The shaft of a small drone motor carries the bell and clamps the propeller. The bell must come out for service without force on the bearings.

Heights are from the motor's mounting face:
- two bearings of 4 mm bore, from 1.6 to 5.6 and from 8.8 to 12.8, inner rings 5.6 mm across;
- a 0.3 mm shim and a 0.4 mm DIN 471 circlip below the lower bearing; nothing may pass below 0;
- the bell's cap, 5.5 mm bore, from 14.2 to 17.2, pressed on and held square;
- the propeller's hub from 17.2 to 25.2, then an M5 x 0.8 lock nut 7 mm high.

The propeller pulls upward with 8.3 N, and crashes bend things. Quantity: 8,000 a year.

Crashes, more than the 8.3 N of thrust, decide the material: 420 stainless, with the bearing length hardened and the threaded end left soft so that it doesn't snap. The shaft is turned, and journal and cap seat are then ground in one holding to keep them in line.

The journal is 3.99 mm, so it slides through both bearings by hand. A 3.8 mm groove takes the circlip, which passes the thrust through the shim to the lower bearing. At the top, a 5.4 mm shoulder meets only the upper bearing's inner ring.

A 7 mm flange holds the cap square, and the propeller's nut clamps the cap down on it. The cap's seat is 5.53 mm, a 0.03 mm press. It ends 0.2 mm below the propeller, so the nut clamps hub and cap, not the shaft. The M5 stud ends at 33 mm, 0.8 mm above the nut.

CAD program (build123d, mm):

```python
"""Motor shaft. Its flange holds the cap square, and the propeller's nut clamps the cap on it."""

from build123d import *

TUBE_H = 12.8
BEARING_BORE = 4
BEARING_W = 4
JOURNAL_D = BEARING_BORE - 0.01  # g6: the bell slides into its bearings by hand, and out again for service
BEARING_Z = (1.6, TUBE_H - BEARING_W)
WEB_Z = 14.2
SEAT_Z = 17.2
HUB_BORE = 5.5
PRESS = 0.03
SHAFT_END, FLANGE_D, FLANGE_Z, SHOULDER_D = 0.3, 7, 13.2, 5.4
SHIM_T, CLIP_T, GROOVE_D, GROOVE_W = 0.3, 0.4, 3.8, 0.5  # DIN 471 groove; the shim is picked to set the end play
STUD_D = 5
STUD_TOP = 33


def turn_profile(*points):
    """The half section (radius, height) of a round piece, ready to revolve."""
    return Face(Wire.make_polygon([(r, 0, z) for r, z in points]))


CLIP_Z = BEARING_Z[0] - SHIM_T - CLIP_T
GROOVE_Z = CLIP_Z + CLIP_T - GROOVE_W + 0.1
SEAT_END = SEAT_Z - 0.2

journal, seat, stud = JOURNAL_D / 2, (HUB_BORE + PRESS) / 2, STUD_D / 2
with BuildPart() as shaft:
    revolve(turn_profile(
        (0, SHAFT_END), (journal - 0.2, SHAFT_END), (journal, SHAFT_END + 0.2), (journal, GROOVE_Z), (GROOVE_D / 2, GROOVE_Z), (GROOVE_D / 2, GROOVE_Z + GROOVE_W), (journal, GROOVE_Z + GROOVE_W),
        (journal, TUBE_H), (SHOULDER_D / 2, TUBE_H), (SHOULDER_D / 2, FLANGE_Z), (FLANGE_D / 2, FLANGE_Z), (FLANGE_D / 2, WEB_Z), (seat, WEB_Z), (seat, SEAT_END - seat + stud),
        (stud, SEAT_END), (stud, STUD_TOP - 0.5), (stud - 0.5, STUD_TOP), (0, STUD_TOP)), Axis.Z)

result = shaft.part
```
